Between two stages of stator blades in a turbomolecular pump, one part sets their spacing and walls in the rotor row that spins between them. Taking the top of the lower stage's 0.8 mm sheet as zero, the upper stage's sheet lies at 15.2 mm; both are split into halves, 141.8 mm across, that slide in from the sides once the part beneath is in place, and the rotor's 132.5 mm blade tips pass from 6.2 to 14.2 mm, moving sideways by up to 0.21 mm when the rotor lands. The ring below offers a 141.9 mm step from −0.8 to −3.8 mm, the ring above brings down a 142 mm lip to 13 mm, a 148 mm housing bore surrounds them, and a rubber ring presses the stack together; 1,200 a year, in high vacuum with 120 °C bakeout.

The stator halves have to enter sideways, so nothing may stand up above the face they slide over. I therefore put the locating lip underneath. It reaches 3 mm down, round the sheet below and 2.2 mm onto the step of the next ring, and centres on it with 0.1 mm of play. The top has a matching 141.9 mm step, 3 mm high.

Each lip stops 0.8 mm short of the shoulder below it. The stack's pressure therefore passes through the stator rims and holds them, and the body height of 15.2 mm alone sets the spacing.

The bore is 134 mm, which leaves 0.75 mm at the blade tips against the 0.21 mm that a landing can take. At 147.8 mm outside, the ring slips into the housing.

It is turned from 6061-T6, with parallel end faces, and cleaned for vacuum.

CAD program (build123d, mm):

```python
"""Middle ring."""

from build123d import *

COVER_T = 10
BASE_H = 114
BASE_TOP = COVER_T + BASE_H
ROTOR_D = 132.5
HUB_D = 68
WAIST_D = 84
SKIRT_D = 100
SKIRT_H = 64
BLADE_GAP = 1
TIP_GAP = 0.75
ROWS = [(6, SKIRT_D, 22, 15), (6, WAIST_D, 24, 17), (8, WAIST_D, 28, 20), (11, HUB_D, 26, 27),
        (14, HUB_D, 20, 50)]  # height, root diameter, blades, angle at the tip
LOWER_STATOR, UPPER_STATOR = (6, WAIST_D, 30), (8, HUB_D, 45)  # room in height, hub, angle
STATORS = [LOWER_STATOR, LOWER_STATOR, UPPER_STATOR, UPPER_STATOR]
VANE_T = 0.8
STACK_BORE, STATOR_D, STACK_D, LIP_H, STACK_PLAY = ROTOR_D + 2 * TIP_GAP, 142, 148, 3, 0.1
ROW_Z = [SKIRT_H + sum(r[0] + s[0] + 2 * BLADE_GAP for r, s in zip(ROWS[:k], STATORS)) for k in range(len(ROWS))]
DRAG_H = 62
DRAG_FLANGE = 8
STACK_Z = BASE_TOP + DRAG_FLANGE
ROTOR_Z = STACK_Z - DRAG_H
RING_Z = [STACK_Z] + [ROTOR_Z + z - BLADE_GAP - stator[0] + VANE_T for z, stator in zip(ROW_Z[1:], STATORS)]
RING_H = [upper - lower - VANE_T for lower, upper in zip(RING_Z, RING_Z[1:])]


def section(*corners):
    """Half section to revolve, from corners (diameter, z) or (diameter, z, chamfer)."""
    with BuildSketch(Plane.XZ) as sketch:
        Polygon(*[(d / 2, z) for d, z, *_ in corners], align=None)
        for d, z, size in (c for c in corners if len(c) == 3):
            chamfer(sketch.vertices().sort_by_distance((d / 2, z))[0], size)
    return sketch.sketch


height = RING_H[2]
step = STATOR_D - STACK_PLAY
step_h = LIP_H

d = STACK_D - 2 * STACK_PLAY
with BuildPart() as spacer:
    revolve(section((STACK_BORE, 0), (STATOR_D, 0), (STATOR_D, -LIP_H), (d, -LIP_H), (d, height - step_h),
                    (step, height - step_h), (step, height), (STACK_BORE, height)))

result = spacer.part
```
